- Closes the belt side of a robot arm's upper arm, in full view of customers, who may touch it.
- Datum: shoulder axis and the arm's mid-plane; x back, y up, z outward.
- It sits on a plate whose outer face is z 51. The plate's outline is the hull of two discs: radius 50 about 15.7/122 and radius 56 about 0/250.
- M3 threads in the plate, 7 deep: −35/286, 35/286, −41/205, 53/205, −13/87, 49/92.
- Under it: belt and pulleys, radius 24 about 0/250 and 21 about 15.7/122, out to z 83.
- Also under it: the reducer's body, radius 37 about 0/250, out to z 62.5, and the motor's plate about 15.7/122, out to z 54. The plate's slanted corners lie 5.1 mm from the axes of the two lower screws, and it slides up to 1.25 mm further from 0/250 to tension the belt, which brings them 1 mm nearer. The motor's four screws and nuts stand on this plate, out to z 61; at the end of the slide the corner of one nut comes within 4.5 mm of the axis at 49/92.
- Next to it the shoulder's cover stays still while the arm swings 65° back and 115° forward. Its outline is the hull of three discs: radius 67.5 about the datum, 30 about −2/−160 and 30 about 72/−160.
- Wiped daily. Quantity: 60 yearly.

At 60 a year a mould doesn't pay, so the shell is printed in PA12 powder and painted gloss white. Printing also allows deep screw wells inside a closed shape without draft.

The cover follows the plate's outline and rises from z 51 to 92. With a 2.5 mm wall that leaves 6.5 mm over the pulleys. The outer edge is rounded by 28 mm, but the screw wells come out through this rounding, and their outer lips are left as sharp as 20°. Before the cover is made, these lips must be rounded by 0.5 mm, so that nobody meets a sharp edge. The rounding still clears the pulleys, because they lie well inside the outline.

Six pillars of 9.5 mm carry the screws. Each has a 6.2 mm well, in the upper four down to a 3 mm floor on the plate, so short M3 × 8 screws do there, with 5 mm in the thread, and the heads are out of reach of a cloth.

The two lower pillars stand on slimmer feet. At the full 9.5 mm they would be 5.1 − 4.75 = 0.35 mm from the motor's plate, which comes up to 1 mm nearer as the belt is tensioned, and the one at 49/92 could also meet a nut. So their lowest 10.5 mm are only 6.4 mm thick, and their floors are 11.5 mm. They take M3 × 16 screws, with 4.5 mm in the thread, and the heads still lie over 5 mm deep. The full pillar starts 51 + 10.5 − 61 = 0.5 mm beyond the nuts. At the end of the slide the feet leave 5.1 − 3.2 − 1 = 0.9 mm to the plate and 4.5 − 3.2 = 1.3 mm to the nut, more than the 0.3 mm or so by which a powder print can be out, and a wall of 1.5 mm round the screw's hole.

The lower end passes the shoulder's cover with 123 − 50 − 67.5 = 5.5 mm to spare, and still 5 mm with the arm fully forward.

The part in build123d (millimetres); this model still has the sharp lips:

```python
"""Left upper arm cover. Here z points to the arm's right, against the brief's outward z, so the cover lies from z -51 to -92."""

import math
from collections import namedtuple
from functools import cache
from build123d import *

CLEAR = {2: 2.4, 2.5: 2.9, 3: 3.4, 4: 4.5, 5: 5.5, 6: 6.6, 8: 9, 10: 11}
COUNTERBORE = {3: 6.2, 4: 7.6, 5: 9.2}
UPPER_ARM = 250
Belt = namedtuple("Belt", "teeth driven driver width plane")  # plane: how far its middle lies outward of z 37
BELT_3 = Belt(130, 48, 40, 15, 36.5)
BELT_PITCH = 3
BELT_3_LEAN = 7
CHEEK_T = 14
UPPER_W, ELBOW_R, WAIST_R, UPPER_COVER_W = 74, 56, 50, 184
COVER_WALL, COVER_SEAT = 2.5, 3
SLIM_FOOT, SLIM_SEAT = (6.4, 10.5), 11.5  # diameter and height of the feet that clear the motor's plate and nuts; the floor of their wells
UPPER_COVER_SCREWS = [(-35, 286), (35, 286), (-41, 205), (53, 205), (-13, 87), (49, 92)]
CUT = Mode.SUBTRACT


def polar(r, degrees, at=(0, 0)):
    return at[0] + r * math.cos(math.radians(degrees)), at[1] + r * math.sin(math.radians(degrees))


def slab(sketch, z0, z1, mode=Mode.ADD, plane=Plane.XY):
    """A sketch extruded between two levels of a plane."""
    return extrude([plane.offset(z0) * f for f in sketch.faces()], amount=z1 - z0, dir=plane.z_dir, mode=mode)


def rounds(points, d, z0, z1, mode=CUT, plane=Plane.XY):
    """Holes, or with Mode.ADD bosses, between two levels of a plane."""
    with BuildSketch() as s:
        with Locations(*points):
            Circle(d / 2)
    slab(s.sketch, min(z0, z1), max(z0, z1), mode, plane)


def counterbores(points, m, face, seat, far, plane=Plane.XY):
    rounds(points, COUNTERBORE[m], face, seat, plane=plane)
    rounds(points, CLEAR[m], seat, far, plane=plane)


def hull(*discs, inset=0):
    """Arcs and tangents round discs (centre, radius), given anticlockwise."""
    discs = [(c, r - inset) for c, r in discs]
    normals = [math.degrees(math.atan2(b[1] - a[1], b[0] - a[0]) - math.acos((ra - rb) / math.dist(a, b))) for (a, ra), (b, rb) in zip(discs, discs[1:] + discs[:1])]
    with BuildSketch() as s:
        with BuildLine():
            for k, ((a, ra), (b, rb)) in enumerate(zip(discs, discs[1:] + discs[:1])):
                CenterArc(a, ra, normals[k - 1], (normals[k] - normals[k - 1]) % 360)
                Line(polar(ra, normals[k], a), polar(rb, normals[k], b))
        make_face()
    return s.sketch


FRONT = Plane.XZ  # only for a crown, which this cover lacks; its levels run down, along -y


def pitch_r(teeth):
    return teeth * BELT_PITCH / (2 * math.pi)


def centres(belt):
    """The distance between the pulleys at which the belt is taut."""
    spare, step = (belt.teeth - (belt.driven + belt.driver) / 2) * BELT_PITCH, pitch_r(belt.driven) - pitch_r(belt.driver)
    return (spare + math.sqrt(spare**2 - 8 * step**2)) / 4


@cache
def side_cover(discs, screws, slim, rim, top, edge, crown=None):
    """The right-hand shell on a cheek, with rounded edges and screw wells; slim: the screws whose pillars have slim feet; crown: (x of its highest line, radius)."""
    def dome(inset):
        with BuildPart() as solid:
            slab(hull(*discs, inset=inset), rim, top - inset + bool(crown))
            if crown:
                rounds([(crown[0], top - crown[1])], 2 * (crown[1] - inset), -100, 100, Mode.INTERSECT, FRONT)
            fillet(solid.faces().sort_by(Axis.Z)[-1].edges(), edge - inset)
        return solid.part

    outer, room = dome(0), dome(COVER_WALL)
    with BuildPart() as hollow:
        add(room)
        rounds(screws, 9.5, rim, top)
        rounds(slim, 9.5, rim + SLIM_FOOT[1], top)
        rounds(slim, SLIM_FOOT[0], rim, rim + SLIM_FOOT[1])
    with BuildPart() as p:
        add(outer)
        add(hollow.part, mode=CUT)
        counterbores(screws, 3, top, rim + COVER_SEAT, rim)
        counterbores(slim, 3, top, rim + SLIM_SEAT, rim)
    return p.part


MOTOR_3 = polar(centres(BELT_3), BELT_3_LEAN - 90, (0, UPPER_ARM))
UPPER = ((MOTOR_3, WAIST_R), ((0, UPPER_ARM), ELBOW_R))
CHEEK = (UPPER_W / 2, UPPER_W / 2 + CHEEK_T)


def make_right_upper_arm_cover():
    return side_cover(UPPER, tuple(UPPER_COVER_SCREWS[:4]), tuple(UPPER_COVER_SCREWS[4:]), CHEEK[1], UPPER_COVER_W / 2, 28)


cover = make_right_upper_arm_cover()

with BuildPart() as p:
    add(cover)
    mirror(about=Plane.XY, mode=Mode.REPLACE)

result = p.part
```
